A glass encoder disc, 44 mm across, 1 mm thick and bored 14.2 mm, has to run with a motor shaft at up to 3,000 rpm, and this hub carries it. The shaft ends in a stub of 9.98 mm diameter, 6.5 mm long from its shoulder, with an M4 thread; the disc's underside must lie 7 mm from that shoulder, a lamp reaches in to 15.6 mm from the axis below it, and a circuit board with a 10 mm hole begins at 11 mm. The disc is shifted on wet glue until its tracks run true within 0.003 mm, then cured. Yearly need: 20,000.

The disc's seat must run square to the shaft. The hub's end face, clamped on the shaft's shoulder, sets that, so I turn this face, the bore and the seat in one chucking, from 6061-T6 bar. The 10 mm bore slides on the stub with 0.02 mm of play. That play does no harm, because the disc is centred after the hub has been screwed down.

The bore is 7 mm deep and the stub 6.5 mm long, so the hub rests on the shaft's shoulder and never on the stub's end. The disc lies on a flange 24 mm across and 2 mm thick. Its edge, at 12 mm radius, stays 3.6 mm clear of the lamp and still gives about 290 mm² for glue.

The 14 mm spigot leaves 0.1 mm all round in the disc's bore, which is the room for centring. Above it a 2.5 mm cap takes one M4 screw. The hub ends at 9.5 mm, under the board, and the screw's 7 mm head stands in the board's hole.

The model, in FreeCAD:

```python
"""Encoder hub. Screwed to the shaft before the disc is centred on it; the angle from disc to poles is stored on the board."""

import FreeCAD as App
import Part
from FreeCAD import Vector

LEAD_IN = 0.5
CLEARANCE = {2.5: 2.7, 3: 3.4, 4: 4.5, 5: 5.5, 6: 6.6, 8: 9}
STUB_D = 10
CODE_HUB_AT = 162
CODE_DISC_AT = 169
CODE_HUB_D, CODE_FLANGE_D, CODE_FLANGE_T, CODE_CAP_T = 14, 24, 2, 2.5


def half_section(points):
    """A half section (r, z) in the XZ plane, for a revolve about Z."""
    corners = [Vector(x, 0, z) for x, z in points]
    return Part.Face(Part.makePolygon(corners + corners[:1]))


CODE_HUB_DEPTH = CODE_DISC_AT - CODE_HUB_AT
CODE_HUB_LEN = CODE_HUB_DEPTH + CODE_CAP_T

r, flange, seat = CODE_HUB_D / 2, CODE_FLANGE_D / 2, CODE_HUB_DEPTH
hub = half_section([(STUB_D / 2 + LEAD_IN, 0), (r, 0), (r, seat - CODE_FLANGE_T), (flange, seat - CODE_FLANGE_T), (flange, seat), (r, seat),
                    (r, CODE_HUB_LEN - LEAD_IN), (r - LEAD_IN, CODE_HUB_LEN), (CLEARANCE[4] / 2, CODE_HUB_LEN), (CLEARANCE[4] / 2, seat),
                    (STUB_D / 2, seat), (STUB_D / 2, LEAD_IN)]).revolve(Vector(0, 0, 0), Vector(0, 0, 1), 360)

result = hub
Part.show(result)
```
